Inside the robot's links, cable sockets sit in a plastic comb that is open on its underside. This part closes that side, so the sockets can't drop out. The comb's foot is 74 mm long and 10 mm wide, with two 4.5 mm screw holes 64 mm apart on its centre line. M4 screws pass through comb and strip into two cast lands, which leave 51 mm unsupported between them. A fitter pushing plugs home may press on the middle with 50 N. The place is dry and closed, but the casting may sweat. Three per robot, 1,200 a year.

It is a small bridge, so the span and the thumb decide its thickness. In steel 10 mm wide and 2 mm thick, 50 N at the middle of 51 mm gives 50 × 51 / 4 / 6.67 = 96 MPa and a sag of 0.1 mm. DC01 sheet takes that, and the sockets stay seated.

The outline copies the comb's foot, 74 x 10 mm, with 2 mm corners so that it doesn't catch wires. The two 4.5 mm holes match the comb's. Everything is flat, so the laser cuts it complete and no jig is needed. Zinc plating keeps rust off in a link that may sweat.

The model, in FreeCAD:

```python
"""Comb strip."""

import FreeCAD as App
import Part
from FreeCAD import Vector

CLEAR = {2.5: 2.9, 3: 3.4, 4: 4.5, 5: 5.5, 6: 6.6, 8: 9}

COMB = (56.6, 10.5, 10)
COMB_LUGS = (74, 4)
COMB_SCREWS = [(0, -32), (0, 32)]
STRIP_T = 2


def holes(spots, d, depth):
    return [Part.makeCylinder(d / 2, depth, Vector(x, y, 0)) for x, y in spots]


def rounded(w, h, r, thickness):
    plate = Part.makeBox(w, h, thickness, Vector(-w / 2, -h / 2, 0))
    corners = [e for e in plate.Edges if e.BoundBox.ZLength > thickness / 2]
    return plate.makeFillet(r, corners)


plate = rounded(COMB[2], COMB_LUGS[0], 2, STRIP_T)
result = plate.cut(holes(COMB_SCREWS, CLEAR[4], STRIP_T))
Part.show(result)
```
